- A robot's shoulder yoke holds the arm's roll axis in front. This piece adds a second support behind.
- Datum: the point where the shoulder's pitch and roll axes cross.
- Yoke: a flat rear face 37 mm behind the datum, from 43.5 to 50 mm inward of the roll axis and 34 mm high.
- Roll axis: a 12 mm pin, pressed into this piece, points forward into a bearing. The bearing's flange ends 36.5 mm behind the datum.
- The shoulder's cover swings round the roll axis through 90 degrees, and leaves a radius of 18.5 mm free.
- Pitch torque peaks at 68 N m. It crosses the roll axis as two opposite forces 57 mm apart, square to both axes.
- It goes on last, over the finished shoulder, and must line up without adjustment.
- 60 a year, for left and right arms.

68 N m over 57 mm puts 1.2 kN on the pin, some 47 mm from the screws. The force lies in the plane of the piece, so a flat plate stands on edge to it. It is milled from 7075, 6 mm thick and 34 mm high.

The eye's radius of 17 mm leaves 1.5 mm to the swinging cover. The plate clears the bearing's flange by 0.5 mm.

A window of 25 × 20 mm saves weight and leaves a 7 mm bar above and below. At the end of their straight part the bars see about 40 MPa from the whole plate's bending and 67 from their own, 107 in all at peak. That suits 7075.

Three M3 screws clamp it to the yoke. Two 3 mm dowels, 27 mm apart, place it. The pin's force turns the joint with 1.2 kN × 47 mm = 56 N m. At some 3 kN a screw and a friction of 0.15, the outer two screws hold only 6 N m of this, so the dowels bear nearly all: up to 2.1 kN each, or 300 MPa in shear. Soft dowels, to ISO 2338, can yield under that, so these are hardened ones, 3 × 8 to ISO 8734, which bear some three times as much. The robot's other dowels are soft and of the same size, so these are kept apart from them. The plate is the same above and below its middle, so turned over it fits the other arm.

The model, in CadQuery:

```python
"""Yoke cheek. Makes a fork of the yoke, so that the pitch torque crosses the roll axis as two radial forces, 57 apart."""

import cadquery as cq

LEAD_IN = 0.4
SLIP = 0.02
CLEARANCE = {2: 2.2, 2.2: 2.6, 2.5: 2.7, 2.9: 3.4, 3: 3.4, 4: 4.5, 5: 5.5, 6: 6.6}
DOWEL = 3
BEARINGS = {"6801": (12, 21, 5), "F6901": (12, 24, 6), "6902": (15, 28, 7), "6002": (15, 32, 9), "3806": (30, 42, 10)}

PLATE = 6
YOKE_IN = -50
YOKE_OUT = -43.5
YOKE_EYE = 17
YOKE_REAR = 37
YOKE_SCREWS = [((YOKE_IN + YOKE_OUT) / 2, z) for z in (-7, 0, 7)]
YOKE_DOWELS = [((YOKE_IN + YOKE_OUT) / 2, z) for z in (-13.5, 13.5)]  # hardened, to ISO 8734, as they bear nearly all of the pin's moment

window = cq.Sketch().rect(25, 20).vertices().fillet(7)

cheek = (
    cq.Workplane("XZ", origin=(0, YOKE_REAR + PLATE, 0))
    .moveTo(0, YOKE_EYE)
    .lineTo(YOKE_IN, YOKE_EYE)
    .lineTo(YOKE_IN, -YOKE_EYE)
    .lineTo(0, -YOKE_EYE)
    .threePointArc((YOKE_EYE, 0), (0, YOKE_EYE))
    .close()
    .moveTo(0, 0)
    .circle(BEARINGS["F6901"][0] / 2)
    .extrude(PLATE)
    .faces(">Y")
    .edges(cq.selectors.RadiusNthSelector(0))
    .chamfer(LEAD_IN)
    .pushPoints([(-25.5, 0)])
    .placeSketch(window)
    .cutBlind(PLATE)
    .pushPoints(YOKE_SCREWS)
    .circle(CLEARANCE[3] / 2)
    .cutBlind(PLATE)
    .pushPoints(YOKE_DOWELS)
    .circle((DOWEL + SLIP) / 2)
    .cutBlind(PLATE)
)

result = cheek
```
